Carries the lid lock of a centrifuge. Seen from the front, x runs to the right from the rotor's axis, z up from the chassis plate, y forward from the hooks' mid-plane.
- Chassis plate: M6 threads at x -105, 35 and 105, y 38; its front edge is at y 48.
- Two hooks turn about axes at x ±126.5, z 99.3, on pivots with an M6 thread in the front end. A pull on the lid puts up to 720 N upward on either one.
- Worm gear motor, in front: shaft at x -60, z 70.3, reaching 16 mm back from its face; four M3 threads, 9 mm left and 24 right of the shaft, 9 above and below it.
- Microswitch, behind: 3 mm holes at x -91.1, z 72.3 and x -80.8, z 50.1; its leads go forward at x -86, z 61.3.
- M12 x 1 proximity sensor, aimed back at x 126.5, z 139.3.
- The lock should be put together on the bench. 600 a year.

All the lock's parts need fixed places relative to each other, so one L-shaped plate carries them and goes in as a unit. It is laser-cut and bent once from S235, then zinc plated.

The upright's rear face stands 22 mm in front of the hooks' plane, which leaves room for crank and switch. The foot turns forward, where its three 6.6 mm holes can be reached from above. They start only 3.2 mm from the bend, where two thicknesses, 9.5 mm, are usual, and would be pulled out of round if cut in the flat sheet. So they must be drilled after bending, from below.

The 720 N pull acts 38 mm behind the foot's screws, which makes 27 N m. If only 53 mm of net width carries it, 4.76 mm sheet sees about 136 MPa. In 3.04 mm sheet that would be over 330 MPa, past yield.

The plate is 289 mm wide, 18 mm past each pivot. It is 115 mm high, and only a 36 mm ear on the right goes on up to the sensor. The sensor's and switch's holes are tapped; a 10 mm hole lets the motor's shaft through and another the switch's leads.

The part in build123d (millimetres):

```python
"""Lock plate, drawn where it sits in the machine: x is the brief's, z is 124.7 on top of the chassis plate, and y runs to the rear, with the hooks' mid-plane at -184."""

from build123d import *

Y = Vector(0, 1, 0)
Z = Vector(0, 0, 1)
CUT = Mode.SUBTRACT
PLATE = 4.76
HEAVY = 6.35
CLEAR = {3: 3.4, 4: 4.5, 5: 5.5, 6: 6.6, 8: 9}
DECK = 305
FOOT_H = 25
FLOOR = FOOT_H + HEAVY
POST_L = 87
MAIN_TOP, MAIN_FRONT = FLOOR + POST_L + HEAVY, -232
LID_Z = 315
LOCK_X = 126.5
EYE_Z = -51
CRANK_X = -60
HOOK_Z = 224
CRANK_Z = 195
LOCK_FACE = -206
LOCK_FRONT, LOCK_SCREWS = LOCK_FACE - PLATE, [(x, MAIN_FRONT + 10) for x in (-105, 35, 105)]
GEAR_SCREWS = [(x, z) for x in (-9, 24) for z in (-9, 9)]
LIMIT_X = CRANK_X - 18
LIMIT_SCREWS = [(-13.1, 2), (-2.8, -20.2)]
LIMIT_LEADS = (-8, -9)
SENSOR_D = 12


def outline(points):
    """A face through (x, y) corners; a third number rounds that corner."""
    with BuildSketch() as face:
        Polygon(*[p[:2] for p in points], align=None)
        for x, y, *radius in points:
            if radius:
                fillet(face.vertices().sort_by_distance((x, y, 0))[0], radius[0])
    return face.sketch if face.face().normal_at().Z > 0 else Sketch([-face.face()])


def turn_at(points, k):
    """1 where the line turns left at its corner k, -1 where it turns right."""
    a, b, c = (Vector(p[:2]) for p in points[k - 1:k + 2])
    return 1 if (b - a).cross(c - b).Z > 0 else -1


def parallel(points, gap):
    """The open line that runs gap to the left of points."""
    lefts = [Z.cross(Vector(b[:2]) - Vector(a[:2])).normalized() for a, b in zip(points, points[1:])]
    shifted = [Vector(p[:2]) + (m + n) * gap / (1 + m.dot(n)) for p, m, n in zip(points, lefts[:1] + lefts, lefts + lefts[-1:])]
    return [(s.X, s.Y, *[r - gap * turn_at(points, k) for r in p[2:]]) for k, (s, p) in enumerate(zip(shifted, points))]


def strip(points, t):
    """The section of a bent sheet that lies to the left of points."""
    bends = [p if len(p) > 2 else (*p, 2 * t if turn_at(points, k) > 0 else t) for k, p in enumerate(points[1:-1], 1)]
    face = [points[0], *bends, points[-1]]
    return outline(face + parallel(face, t)[::-1])


def prism(face, plane, start, end):
    return extrude(plane.offset(start) * face, end - start, plane.z_dir, mode=Mode.PRIVATE)


def at(point, way=Z):
    return Plane(point, z_dir=way).location


def level(points, z):
    return [(x, y, z) for x, y in points]


def block(x0, x1, y0, y1, z0, z1, mode=Mode.ADD):
    with Locations((x0, y0, z0)):
        Box(x1 - x0, y1 - y0, z1 - z0, align=Align.MIN, mode=mode)


def boss(points, way, d, length, mode=Mode.ADD):
    with Locations(*[at(p, way) for p in points]):
        Cylinder(d / 2, length, align=(Align.CENTER, Align.CENTER, Align.MIN), mode=mode)


def drill(points, way, d, depth):
    boss(points, way, d, depth, CUT)


def lock_plate_holes():
    """Tapped for lid sensor and lock switch; plain for pivots, gear motor and the switch's leads."""
    return [([(LOCK_X, LID_Z + EYE_Z)], SENSOR_D), ([(LIMIT_X + x, CRANK_Z + z) for x, z in LIMIT_SCREWS], 3), ([(-LOCK_X, HOOK_Z), (LOCK_X, HOOK_Z)], CLEAR[6]),
            ([(CRANK_X + x, CRANK_Z + z) for x, z in GEAR_SCREWS], CLEAR[3]), ([(CRANK_X, CRANK_Z), (LIMIT_X + LIMIT_LEADS[0], CRANK_Z + LIMIT_LEADS[1])], 10)]


half, top, eye = LOCK_X + 18, HOOK_Z + 16, LID_Z + EYE_Z
with BuildPart() as plate:
    add(prism(strip([(MAIN_FRONT, MAIN_TOP), (LOCK_FACE, MAIN_TOP), (LOCK_FACE, eye + 16)], PLATE), Plane.YZ, -half, half))
    block(-half, LOCK_X - 18, LOCK_FRONT, LOCK_FACE, top, DECK, CUT)
    drill(level(LOCK_SCREWS, MAIN_TOP), Z, CLEAR[6], PLATE)
    for places, d in lock_plate_holes():
        drill([(x, LOCK_FACE, z) for x, z in places], -Y, d, PLATE)

result = plate.part
```
